We need a guard that keeps the rider's clothes off a wheelchair's left drive wheel and carries its mudguard. Measure from the rear axle, and outboard from the guard's inner face.

Three M5 bolts from the frame hold it, through soft washers: 178 mm ahead and 127 up, 20 ahead and 127 up, 40 behind and 250 up.

The mudguard is a 1.5 mm strip with an outer radius of 318 mm about the axle. A tab on it, 6 to 16.5 mm outboard, runs from 6.5 degrees behind the top to 55.5 ahead. M4 screws cross it 11 mm outboard, at 0.5 degrees behind the top and 24.5 and 49.5 ahead.

The tyre's side is 25.5 mm outboard. The hub's flange, 109 mm in radius, starts at 16 mm. Loads are knocks and the mudguard's weight. Ten a year, indoors and out.

Ten a year cannot pay for an injection mould, but a simple forming tool is cheap. The guard is vacuum-formed from 3 mm ABS sheet, which draws down to about 2.6 mm, then trimmed and drilled. ABS takes knocks and damp without paint, but sunlight makes it brittle. So the sheet must have an ASA cap layer, formed to lie on the rider's side, which is also the flange's outside.

A flat face with a 16 mm flange all round does both jobs. The flange stiffens the thin sheet, and along the top it follows the 318 mm radius, so the mudguard's tab lies against its inside. It leans out by 2 degrees to leave the tool, and the outline's corners have a 14 mm radius so that the sheet does not thin too far.

The flange ends 9.5 mm short of the tyre. The lower edge lies about 115 mm above the axle, which keeps it more than 5 mm outside the hub's flange. The rear edge stands 75 mm behind the axle, beyond the last bolt. Bolt holes are 5.5 mm and mudguard holes 4.5 mm.

The model, in build123d:

```python
"""Left panel. The origin lies on the axle's line, in the inner face; x points to the rear, y up, z outboard. The heights in PANEL_BOLTS count from the ground."""

import math
from build123d import *

def sin(a):
    return math.sin(math.radians(a))


def cos(a):
    return math.cos(math.radians(a))


def hole(at, along, d, depth, **more):
    """A hole made in a jig. d is the thread's size if it has "tap"; "countersink" is the diameter of a 90 degree mouth."""
    return {"at": tuple(at), "along": tuple(along), "d": d, "depth": depth, **more}


Z = Vector(0, 0, 1)
CLEAR = {3: 3.4, 4: 4.5, 5: 5.5, 6: 6.6, 8: 8.5}
PITCH = {2: 0.4, 3: 0.5, 4: 0.7, 5: 0.8, 6: 1, 8: 1.25, 10: 1.5, 12: 1.75}
WHEEL_R = 305
TOP_Z = 432
POST_Y = 40
PANEL_BOLTS = ((-178, TOP_Z), (-20, TOP_Z), (POST_Y, 555))
PANEL_H = 16
PANEL_T = 2.6
PANEL_FOOT = 115
PANEL_REAR = 72
PANEL_CORNER = 14
PANEL_DRAFT = 2
GUARD_R = 316.5
GUARD_T = 1.5
GUARD_SPAN = (6, 56)
GUARD_MID = 24.5
GUARD_SCREW_Z, GUARD_SCREW_ANGLES = 11, (-25, 0, 25)


def drill(holes):
    cutters = []
    for h in holes:
        r, depth = h["d"] / 2, h["depth"]
        side = [(h["countersink"] / 2, 0), (r, h["countersink"] / 2 - r)] if "countersink" in h else [(r, 0)]
        if "tap_depth" in h:
            side += [(r, h["tap_depth"]), (r - h.get("pitch", PITCH[h["tap"]]) / 2, h["tap_depth"])]
        side += [(side[-1][0], depth), (0, depth + (r * cos(59) / sin(59) if h.get("point") else 0)), (0, 0)]
        cutters.append(Plane(h["at"], z_dir=h["along"]) * Solid.revolve(Face(Wire.make_polygon([(u, 0, z) for u, z in side])), 360, Axis.Z))
    if cutters:
        add(cutters, mode=Mode.SUBTRACT)


def panel_outline(grow):
    with BuildSketch() as outline:
        Circle(GUARD_R + GUARD_T + grow)
        with Locations((PANEL_REAR + grow, PANEL_FOOT + PANEL_T - grow)):
            Rectangle(2 * GUARD_R, GUARD_R, align=(Align.MAX, Align.MIN), mode=Mode.INTERSECT)
        fillet(outline.vertices(), PANEL_CORNER + grow)
    return outline.sketch


def panel_body(wall, height):
    """What fills the panel (no wall), or the panel's outside. The flange meets the mudguard at its inner edge."""
    with BuildPart() as body:
        for z in (PANEL_T - wall, height):
            with BuildSketch(Plane.XY.offset(z)):
                add(panel_outline(wall + (z - GUARD_SPAN[0]) * sin(PANEL_DRAFT)))
        loft(ruled=True)
        fillet(body.edges().group_by(Axis.Z)[0], 2 + wall)
    return body.part


def panel_holes(side):
    flange = [Vector(side * cos(90 + GUARD_MID + a), sin(90 + GUARD_MID + a), 0) for a in GUARD_SCREW_ANGLES]
    return [*[hole((side * y, z - WHEEL_R, 0), Z, CLEAR[5], PANEL_T + 3) for y, z in PANEL_BOLTS], *[hole(out * (GUARD_R + 5) + Z * GUARD_SCREW_Z, -out, CLEAR[4], 8) for out in flange]]


side = 1

with BuildPart() as panel:
    add(panel_body(PANEL_T, PANEL_H))
    add(panel_body(0, PANEL_H + 1), mode=Mode.SUBTRACT)
    if side < 0:
        mirror(about=Plane.YZ, mode=Mode.REPLACE)
    drill(panel_holes(side))

result = panel.part
```
